A snake robot rolls on pairs of free wheels, and this hub is the core of each wheel, the same for left and right; 36 are needed a year. Measured outward along the 3 mm axle from the middle of the pair, a spacer ends at 1.5 mm and a fixed boss stands at 22.7 mm, and between them the hub runs on two flanged ball bearings of 3 x 8 x 4 mm with 9.5 x 0.9 mm flanges. It carries a rubber tyre 6 mm wide, 26 mm outside and 19.6 mm in the bore, centred at 15 mm, and takes 10 N down and 10 N sideways at the tread; on one wheel of each pair a drum with a 17 mm bore is pressed on as far as 11 mm, while the other wheel turns freely in the drum's 17.8 mm recess, which is 6 mm deep.

Acetal turns cleanly and is light, and the bearings do the running, so the hub is a plain turned part 19 mm long, from 2.5 to 21.5 mm.

One 7.94 mm bore goes right through, which keeps both bearings in line. Each is pressed in up to its flange. Their middles are 16.8 mm apart with the tyre between them. A side load of 10 N at 13 mm radius therefore adds only 130 / 16.8 = 7.7 N to each. The flanges leave 0.4 mm of end play in all.

The tyre lies in a 20 mm groove between 22 mm rims and is stretched by 0.4 mm.

The spigot for the drum is 17.1 mm across and 5 mm long, a 0.1 mm press, and the rim stops the drum at 11 mm. Ahead of it a 12 mm neck, 3.5 mm long, holds the inner bearing. The bearing's body is 3.1 mm long there, so the drum's squeeze doesn't reach it. In the 17.8 mm recess the same spigot runs 0.35 mm clear.

The model, in FreeCAD:

```python
"""Wheel hub."""

import FreeCAD as App
import Part
from FreeCAD import Vector

F693 = dict(bore=3, d=8, wide=4, flange_d=9.5, flange_t=0.9, ring_d=4.8, ball=1.6, circle=5.5)  # F693ZZ in the wheels
HUB_SEAT = F693["d"] - 0.06
LEAD_IN = 0.3
TYRE_W = 6
TYRE_SEAT = 20
DRUM_BORE = 17
DRUM_L = 22
HUB_SPIGOT, HUB_PRESS = 5, 0.1
HUB_NECK = 3.5  # beyond the spigot: it holds the inner bearing clear of the drum's squeeze
HUB_RIM_D, HUB_RIM_IN, HUB_RIM_OUT, HUB_NOSE_D, HUB_END = 22, 1, 0.8, 12, 21.5
TYRE_AT = DRUM_L / 2 + HUB_RIM_IN
SPIGOT_START = DRUM_L / 2 - HUB_SPIGOT
HUB_START = SPIGOT_START - HUB_NECK
HUB_STEPS = [(HUB_NOSE_D, HUB_START, SPIGOT_START), (DRUM_BORE + HUB_PRESS, SPIGOT_START, DRUM_L / 2), (HUB_RIM_D, DRUM_L / 2, TYRE_AT), (TYRE_SEAT, TYRE_AT, TYRE_AT + TYRE_W),
             (HUB_RIM_D, TYRE_AT + TYRE_W, TYRE_AT + TYRE_W + HUB_RIM_OUT), (HUB_NOSE_D, TYRE_AT + TYRE_W + HUB_RIM_OUT, HUB_END)]  # diameter, from, to

steps = [Part.makeCylinder(d / 2, end - start, Vector(0, 0, start)) for d, start, end in HUB_STEPS]
hub = steps[0].multiFuse(steps[1:]).removeSplitter()

spigot_edge = [e for e in hub.Edges
               if isinstance(e.Curve, Part.Circle)
               and abs(e.Curve.Center.z - SPIGOT_START) < 1e-4
               and abs(e.Curve.Radius - (DRUM_BORE + HUB_PRESS) / 2) < 1e-4]
hub = hub.makeChamfer(LEAD_IN, spigot_edge)  # the spigot's edge

hub = hub.cut(Part.makeCylinder(HUB_SEAT / 2, HUB_END - HUB_START + 2, Vector(0, 0, HUB_START - 1)))
sink = HUB_SEAT / 2 + LEAD_IN
for z, direction in [(HUB_END, Vector(0, 0, -1)), (HUB_START, Vector(0, 0, 1))]:
    hub = hub.cut(Part.makeCone(sink, 0, sink, Vector(0, 0, z), direction))  # 90 degree countersink

result = hub
Part.show(result)
```
